- Carries an antenna in front of a fork and tilts it ±30°. Datum: the tilt axis, midway between its two supports.
- Antenna: flat back 40 mm ahead, four M5 studs at ±24 mm across and ±30 mm in height, and a screw head in the middle.
- Right support: a servo's disc, its face at 38.5 mm, four M3 threads on a 14 mm circle.
- Left support: a shim's face at 38.5 mm, with an M5 screw on the axis.
- Stop: a 9 mm sleeved pin on the fork, left side, 16 mm ahead of the axis. It must act just past 30°.
- Balance spring: hooks on an anchor with an M4 shank, left side, 16 mm ahead and 26 mm up; it pulls 23 N at most.
- A fixed plate lies 56 mm below the axis, and behind it.
- Servo stall: 2 N m. Need: 40 a year.

The antenna's back and the two supports are three faces of a U, so this is one piece of 3 mm 5052 sheet with two bends. The arms are 77 mm apart inside, to meet both support faces.

The web is 84 mm high for the studs, with 5.5 mm holes and a 32 mm opening over the screw head. At full tilt its lower edge sinks to the fixed plate's level, but stays 11 mm ahead of the axis, clear of the plate. The arms taper to 28 mm at the rear, where they only surround the supports' screws.

The stop is a curved slot in the left arm: 10 mm wide, on radius 16, its end centres at ±30°. The 9 mm sleeve has 0.5 mm left there, so it strikes at 31.8°. At stall that is 2 N m / 16 mm = 125 N, under 5 MPa on the slot's edge.

The spring's anchor screws into an M4 thread in the same arm, four turns deep. Anodised blue.

The model, in build123d:

```python
"""Cradle. About the tilt axis."""

import math
from build123d import *

PANEL_STUDS = (24, 30)
PANEL_AHEAD = 40
SWING = 30
GIMBAL_T, GIMBAL_R = 3, 4
HORN_TOP = 16.5
HORN_PCD = 14
YOKE_SERVO_X = 22
CRADLE_X, CRADLE_H, CRADLE_EYE = YOKE_SERVO_X + HORN_TOP, 84, 14
TILT_STOP_R = 16
TILT_SLOT_W = 10
CRADLE_ANCHOR = (-16, 26)
CLEAR = {2.5: 2.9, 3: 3.4, 4: 4.5, 5: 5.5, 6: 6.6, 8: 8.5}
SUB = Mode.SUBTRACT
Z = Vector(0, 0, 1)


def four(x, y, about=(0, 0)):
    return [(about[0] + i * x, about[1] + j * y) for i in (-1, 1) for j in (-1, 1)]


def around(azimuth, r):
    return r * math.sin(math.radians(azimuth)), -r * math.cos(math.radians(azimuth))


def bolt_circle(d):
    return [around(a, d / 2) for a in (45, 135, 225, 315)]


def outline(plane, corners):
    """A polygon; a corner (x, y, r) is rounded."""
    points = [c[:2] for c in corners]
    if sum(a[0] * b[1] - a[1] * b[0] for a, b in zip(points, points[1:] + points[:1])) < 0:
        points.reverse()
    with BuildSketch(plane) as sketch:
        Polygon(*points, align=None)
        for x, y, r in (c for c in corners if len(c) == 3):
            fillet(sketch.vertices().sort_by_distance((x, y, 0))[0], r)
    return sketch.sketch


def bent(plane, middle, t, r):
    """The section of a sheet that is bent at right angles along its middle line."""
    points = [Vector(*p) for p in middle]
    lefts = [Z.cross((b - a).normalized()) for a, b in zip(points, points[1:])]
    sides = []
    for side in (1, -1):
        row = [tuple(points[0] + lefts[0] * side * t / 2)[:2]]
        for point, a, b in zip(points[1:], lefts, lefts[1:]):
            row.append((*tuple(point + (a + b) * side * t / 2)[:2], r if a.cross(b).Z * side > 0 else r + t))
        sides.append(row + [tuple(points[-1] + lefts[-1] * side * t / 2)[:2]])
    return outline(plane, sides[0] + sides[1][::-1])


def holes(points, d, plane=Plane.XY):
    with BuildSketch(plane) as sketch:
        with Locations(*points):
            Circle(d / 2)
    return sketch.sketch


arm, web, knee = CRADLE_X + GIMBAL_T / 2, GIMBAL_T / 2 - PANEL_AHEAD, GIMBAL_T + GIMBAL_R + 6 - PANEL_AHEAD
with BuildPart() as cradle:
    extrude(bent(Plane.XY, [(arm, CRADLE_EYE), (arm, web), (-arm, web), (-arm, CRADLE_EYE)], GIMBAL_T, GIMBAL_R), CRADLE_H / 2, both=True)
    half = [(-PANEL_AHEAD, CRADLE_H / 2), (knee, CRADLE_H / 2, 6), (CRADLE_EYE, CRADLE_EYE, 10)]
    extrude(outline(Plane.YZ, half + [(c[0], -c[1], *c[2:]) for c in half[::-1]]), arm + GIMBAL_T, both=True, mode=Mode.INTERSECT)
    extrude(holes(four(*PANEL_STUDS), CLEAR[5], Plane.XZ), PANEL_AHEAD, mode=SUB)
    extrude(holes([(0, 0)], 32, Plane.XZ), PANEL_AHEAD, mode=SUB)
    extrude(holes(bolt_circle(HORN_PCD), CLEAR[3], Plane.YZ), arm + GIMBAL_T, mode=SUB)
    extrude(holes([(0, 0)], CLEAR[5], Plane.YZ), arm + GIMBAL_T, both=True, mode=SUB)
    with BuildSketch(Plane.YZ.offset(-CRADLE_X)):
        SlotArc(Edge.make_circle(TILT_STOP_R, start_angle=180 - SWING, end_angle=180 + SWING), TILT_SLOT_W)
        with Locations(CRADLE_ANCHOR):
            Circle(2)
    extrude(amount=-GIMBAL_T, mode=SUB)

result = cradle.part
```
